Each end of a small electric vehicle has a box-shaped axle unit, open at the top. It needs a removable cover. Datum: the middle of the opening's inner edge, x toward the vehicle's end, in mm.

- The box is 360 long and 530 wide. Its side walls, 9.5 thick, a bar at x = 6 to 32 and a flange at x = 334 to 360 support the cover.
- M6 threads stand at x = 19 and 343, y = ±240.
- Two painted steel lugs, 72 wide, are welded to the box's end at y = ±195. They begin at x = 360 and rise 3 mm above the flange, beside the cover's edge.
- At the front, an antenna's seat is screwed on from above with M6 at (120, ±27), (60, 0) and (180, 0).
- At the rear, an 18 mm wooden board lies flat on the cover with 150 kg on it. The board is recessed over the four outer screws only.
- A brake reservoir's cap ends 7.7 mm below the cover around (61, 0).

Four covers are needed a year, and stock should be kept simple.

One cover for both ends keeps the stock to a single piece, so the antenna's four fixings are present at the rear as well. They must then not disturb the board. I use self-clinching M6 nuts pressed in from below, so that nothing stands up on top. They hang 4 mm down and still clear the reservoir's cap by more than 3 mm.

The sheet is 5052-H32, 3.04 mm thick, laser cut to 358 x 530 mm with corners of 2 mm. It lies on the walls, the bar and the flange. It ends at x = 358, 2 mm short of the two lugs. At the box's full 360 mm it would lie right against them, with no gap for their weld tolerance and paint, and might not drop in. Under the payload the much thicker board spans the box, and the cover is mainly pressed between board and edges.

Four 6.6 mm holes take the outer screws, whose heads sit in the board's recesses. The nut holes are 8.7 mm. A shallow band, 1.2 mm deep, is routed into the top.

The part in build123d (millimetres):

```python
"""Top cover. x runs from the vehicle's middle, so the brief's x = 0 lies at 773 here; z = 0 is the underside."""

from build123d import *

SHEET = 3.04
CLEAR = {3: 3.4, 4: 4.5, 5: 5.5, 6: 6.6, 8: 9, 10: 11, 12: 13.5}
CLINCH_HOLE = 8.7
SIDES = (-1, 1)
MODULE_Y = 265
RECESS = 1.2
NOSE_X = 1133
LUG_GAP = 2  # between the cover's edge and the lugs on the box's end, for their weld tolerance and paint
SLOPE_X = 773
TOP_BAR_X, COVER_SCREW_Y, NOSE_SCREW_X = 792, 240, 1116
NOSE_ANTENNA_X = 893
ANTENNA_SCREW_Y = 27
GROUND_PLANE_SCREWS = [(s * 60, 0) for s in SIDES]
CUT = Mode.SUBTRACT


def shifted(points, by):
    return [(x + by[0], y + by[1]) for x, y in points]


def holes(d, points):
    """Round holes in the sketch."""
    with Locations(points):
        Circle(d / 2, mode=CUT)


def outline(points, r=0, mode=Mode.ADD):
    """A polygon in the sketch, with its corners rounded by r."""
    area = sum(a[0] * b[1] - a[1] * b[0] for a, b in zip(points, [*points[1:], points[0]]))
    with BuildSketch() as shape:
        Polygon(*(points if area > 0 else points[::-1]), align=None)
        if r:
            fillet(shape.vertices(), r)
    add(shape.sketch, mode=mode)


def mirrored_in_y(points):
    return [*points, *((x, -y) for x, y in reversed(points) if y)]


def recess(*shapes):
    with BuildSketch(Plane.XY.offset(SHEET)) as beads:
        for points in shapes:
            outline(points, 7)
    extrude(beads.sketch, -RECESS, mode=CUT)


ANTENNA_SCREWS = [(0, s * ANTENNA_SCREW_Y) for s in SIDES]
COVER_NUTS = shifted(ANTENNA_SCREWS + GROUND_PLANE_SCREWS, (NOSE_ANTENNA_X, 0))

band = mirrored_in_y([(1088, 105), (1020, 160), (812, 160), (812, 116), (975, 116), (1032, 72)])
with BuildPart() as cover:
    with BuildSketch():
        outline(mirrored_in_y([(SLOPE_X, MODULE_Y), (NOSE_X - LUG_GAP, MODULE_Y)]), 2)
        holes(CLEAR[6], [(x, s * COVER_SCREW_Y) for x in (TOP_BAR_X, NOSE_SCREW_X) for s in SIDES])
        holes(CLINCH_HOLE, COVER_NUTS)
    extrude(amount=SHEET)
    recess(band)

result = cover.part
```
